A forklift has to lift a 250 kg robot arm by its base, with one tine in a pocket on each side. Please design the pocket; both sides take the same part.

The base offers a flat vertical pad with four M10 threads, 16 mm deep, at 70 mm each side of the pad's middle and 32 and 72 mm above the base's mounting face. Nothing of the pocket may go below that face, and a rotating skirt passes 175 mm above it. The tines are 150 x 50 mm and run parallel to the pad.

Count on half the arm's weight per pocket, doubled for jolts: 2.5 kN upward on the pocket's roof. The pocket stays on the arm in a dry hall. We need 400 a year.

Rectangular steel tube is already a fork pocket, so I saw it to 300 mm and mill only the openings. The section is 220 x 100 x 8 mm, S235. Inside it leaves 204 x 84 mm, or 194 mm beside the screw heads, so a 150 x 50 tine enters easily. Centred on the screws, its underside is 2 mm above the mounting face.

Four 11 mm holes in the inner wall take the M10 screws. Their heads sit inside the tube, so the outer wall gets a 264 x 72 mm window for the driver.

That window leaves the roof little support on the outside, so I treat it as a cantilever from the inner wall: with the tine hard against the outer wall, 2,500 N x 129 mm over 300 x 8²/6 = 3,200 mm³ gives 101 MPa, under half of yield. Tumbling breaks the edges before painting.

CAD program (CadQuery, mm):

```python
"""Fork pocket. The origin is the middle of the tube, 52 above the base's mounting face; z is up, y runs along the tine, and the pad is at x = -110."""

import cadquery as cq

CLEARANCE = {10: 11}  # ISO 273, medium


def grid(us, vs):
    return [(u, v) for u in us for v in vs]


FORK_SCREWS = grid((-70, 70), (32, 72))
FORK_W, FORK_H, FORK_L, FORK_WALL = 220, 100, 300, 8


def box_tube(w, h, wall, length):
    """Hollow section to EN 10210."""
    outer = cq.Workplane("XY").box(w, length, h).edges("|Y").fillet(1.5 * wall)
    inner = cq.Workplane("XY").box(w - 2 * wall, length, h - 2 * wall).edges("|Y").fillet(wall / 2)
    return outer.cut(inner)


recess = (
    cq.Workplane("YZ", origin=(FORK_W / 2, 0, 0))
    .rect(FORK_L - 36, FORK_H - 28)
    .extrude(-(FORK_WALL + 1))
    .edges("|X")
    .fillet(11)
)

holes = (
    cq.Workplane("YZ", origin=(-FORK_W / 2, 0, 0))
    .pushPoints([(y, z - 52) for y, z in FORK_SCREWS])
    .circle(CLEARANCE[10] / 2)
    .extrude(FORK_WALL)
)

pocket = box_tube(FORK_W, FORK_H, FORK_WALL, FORK_L).cut(recess).cut(holes)

result = pocket
```
